This gear drives the output wheel of a small servo, and carries the larger wheel that turns it.
- Datum: underside of the output wheel, z = 0, z up.
- Output wheel: z = 0 to 5.2, 32 teeth, module 0.5, 25°, shift -0.2, axis 10.5 mm away. It must turn 3.2 times slower than this part and takes 1.96 N m at stall.
- The wheel to carry is 3.1 wide, with its underside at z = 5.55. It must not slip.
- Both run on a fixed, greased 1.99 mm pin.
- Room: another gear's end at z = 0, a fixed thrust face at z = 9.0, and a 10 mm drum turning 8.4 mm away. Allow for end float.
- 3,000 a year; light weight helps the servo reverse quickly.

A ratio of 3.2 against 32 teeth means ten teeth. Their shift of +0.2 gives 6.2 mm over the tips, which clears the drum by 0.3 mm. The root is 3.95 mm, so 0.96 mm of metal remains around the bore.

At stall the teeth carry 0.61 N m / 2.5 mm = 245 N. Hard-anodised 7075-T6 takes this at low weight, though the flanks will bed in. The blank is turned, reamed to 2.03 mm to run on the pin, and hobbed from end to end.

Over 3.3 mm at one end the same teeth are turned down to 5.5 mm. This end is pressed into a toothed hole in the wheel, so torque passes by form, and the full teeth beside it make a shoulder for the wheel. The other 5.45 mm keep the full teeth, which mesh with the output. The length of 8.75 mm leaves 0.25 mm for float and for the coating on the thrust faces.

The model, in FreeCAD:

```python
"""Third pinion, drawn upside down: z = 0 is the end that carries the wheel, at z = 8.85 in the brief, and z runs down from there."""

import math
import FreeCAD as App
import Part
from FreeCAD import Vector


class Stage:
    def __init__(self, module, pinion, width, pressure_angle, shift):
        self.module = module
        self.pinion = pinion
        self.width = width
        self.pressure_angle = pressure_angle
        self.shift = shift  # in modules: plus on the pinion, minus on the wheel


STAGE_1 = Stage(0.3, 11, 1, 20, 0.4)
STAGE_2 = Stage(0.3, 11, 1.8, 20, 0.4)
STAGE_3 = Stage(0.4, 10, 3.1, 25, 0.2)
STAGE_4 = Stage(0.5, 10, 5.2, 25, 0.2)  # the two slow stages have the broad roots of 25 degree teeth
PINION_THINNING = 0.03
TOOTH_CHAMFER = 0.1
PIN_RUN_D = 2.03  # 0.04 of running play as reamed, and 0.03 or more once the wheel is pressed on
HUB_H = 0.2
CASE_FLOAT = 0.15
DECK_Z = 21.5
GEAR_GAP = 0.35  # between faces that pass each other
COAT_ROOM = 0.1  # off the third pinion's lower end as installed, which is the upper end here, for the hard coat on the thrust faces of the two gears that share the centre pin
FIRST_WHEEL_H = HUB_H + STAGE_1.width
SECOND_Z = DECK_Z + FIRST_WHEEL_H + GEAR_GAP
OUTPUT_Z = SECOND_Z + STAGE_2.width + GEAR_GAP
THIRD_Z = OUTPUT_Z + STAGE_4.width + GEAR_GAP
GEAR_TOP_Z = THIRD_Z + STAGE_3.width
PINION_TOP_Z = GEAR_TOP_Z + GEAR_GAP - CASE_FLOAT  # the pinions' ends meet the sleeves, and the third wheel passes clear of them


def tip_d(module, count, shift):
    return module * (count + 2 + 2 * shift)


def pinion_d(stage):
    return tip_d(stage.module, stage.pinion, stage.shift)


def seat_d(stage):
    """A pinion's teeth are turned down to this where they are pressed into a wheel."""
    return stage.module * (stage.pinion + 1)


def tooth_gaps(module, count, pressure_angle, shift, thinning):
    """The spaces between involute teeth. One tooth stands on +X."""
    outer = tip_d(module, count, shift) / 2 + 0.01
    inner = tip_d(module, count, shift) / 2 - 2.25 * module
    pressure = math.radians(pressure_angle)
    base = module * count / 2 * math.cos(pressure)

    def flank(radius, side):
        roll = math.acos(min(base / radius, 1))
        half_tooth = (math.pi / 2 + 2 * shift * math.tan(pressure) - thinning / module) / count + math.tan(pressure) - pressure - math.tan(roll) + roll
        turn = side * (math.pi / count - half_tooth)
        return Vector(radius * math.cos(turn), radius * math.sin(turn), 0)

    start = max(base, inner)
    radii = [start + (outer - start) * (k / 4) ** 1.5 for k in range(5)]
    edges = [
        Part.Arc(flank(inner, -1), Vector(inner, 0, 0), flank(inner, 1)).toShape(),
        Part.Arc(flank(outer, -1), Vector(outer + module / 4, 0, 0), flank(outer, 1)).toShape(),
    ]
    for side in (1, -1):
        curve = Part.BSplineCurve()
        curve.interpolate([flank(radius, side) for radius in radii])
        edges.append(curve.toShape())
        if inner < base:
            edges.append(Part.LineSegment(flank(inner, side), flank(base, side)).toShape())
    gap = Part.Face(Part.Wire(Part.sortEdges(edges)[0]))
    return [gap.rotated(Vector(0, 0, 0), Vector(0, 0, 1), (k + 0.5) * 360 / count) for k in range(count)]


def pinion_gaps(stage):
    return tooth_gaps(stage.module, stage.pinion, stage.pressure_angle, stage.shift, PINION_THINNING)


def half_section(*points):
    """A turned piece's section, from (diameter, height) points."""
    corners = [Vector(d / 2, 0, z) for d, z in points]
    return Part.Face(Part.makePolygon(corners + corners[:1]))


def rim(d, z0, z1, edge=TOOTH_CHAMFER):
    """Section points of a diameter with both its edges broken."""
    return [(d - 2 * edge, z0), (d, z0 + edge), (d, z1 - edge), (d - 2 * edge, z1)]


def bore_profile(d, height, edge=TOOTH_CHAMFER):
    return [(d + 2 * edge, height), (d, height - edge), (d, edge), (d + 2 * edge, 0)]


def seated_pinion_profile(stage, length, seat, edge=TOOTH_CHAMFER):
    """A pinion whose lower end is the seat for a wheel."""
    return [*rim(seat_d(stage), 0, seat)[:2], (seat_d(stage), seat), (pinion_d(stage), seat), *rim(pinion_d(stage), seat, length, edge)[2:]]


THIRD_PINION_PROFILE = seated_pinion_profile(STAGE_4, PINION_TOP_Z - OUTPUT_Z - COAT_ROOM, PINION_TOP_Z - THIRD_Z)
stage = STAGE_4
profile = THIRD_PINION_PROFILE
bore = PIN_RUN_D

length = profile[-1][1]
section = half_section(*profile, *bore_profile(bore, length))
# the section starts in a gap, so that the seam doesn't split a tooth
section = section.rotated(Vector(0, 0, 0), Vector(0, 0, 1), 180 / stage.pinion)
gear = section.revolve(Vector(0, 0, 0), Vector(0, 0, 1), 360)
gear = gear.cut([gap.extrude(Vector(0, 0, length)) for gap in pinion_gaps(stage)])

result = gear
Part.show(result)
```
